A robot cabinet stands on four M16 levelling spindles, and this part joins each spindle to the cabinet's steel floor plate. Measured from the hall floor, the plate's underside is at 152 mm and has no hole there. The plate's rounded corner passes 19.8 mm from the spindle's axis. The spindle's tip is at 131 mm when the cabinet stands, and it must wind up another 21 mm for rolling. A lock nut under the part has to be reached with a spanner below the skirt, whose edge is at 100 mm. The skin leaves 34 mm round the spindle's axis. The worst load is 2.2 kN upward from the spindle together with 660 N sideways, acting at the sole of its pad, 146 mm under the plate. We need 200 a year.

The part needs a long thread and a foot broad enough to weld. A length of Ø40 bar in S235, sawn, drilled and tapped M16 right through, gives both and welds directly to the plate.

It is 52 mm long, from the plate down to the skirt's edge, so the lock nut sits just below that edge. Standing, 131 - 100 = 31 mm of spindle is engaged, nearly two diameters. Wound up, the tip just reaches the plate.

At the weld the sideways load makes 660 N x 146 mm = 96 N m. The Ø40 section less its Ø16 thread has 6,120 mm³, so the stress is 16 MPa. At the plate's corner the bar stands 0.2 mm over the edge, which leaves a quarter of its rim without room for a fillet. One with a 3 mm throat round the other three quarters has 1,700 mm³ and sees 57 MPa, which S235 carries easily. The diameter also stays 14 mm clear of the skin.

The part in OpenSCAD (millimetres):

```openscad
// Foot boss. Its lower end is at z = 0, which is 100 mm above the hall floor; its upper end is welded to the plate.

$fn = 96;

PLINTH_Z = 100;
FLOOR_Z = 152;
BOSS_D = 40;
thread = 16;  // M16, tapped right through

depth = FLOOR_Z - PLINTH_Z;
eps = 1;

module foot_boss_holes() {
    translate([0, 0, -eps])
        cylinder(d = thread, h = depth + 2 * eps);
}

module foot_boss() {
    difference() {
        cylinder(d = BOSS_D, h = depth);
        foot_boss_holes();
    }
}

foot_boss();
```
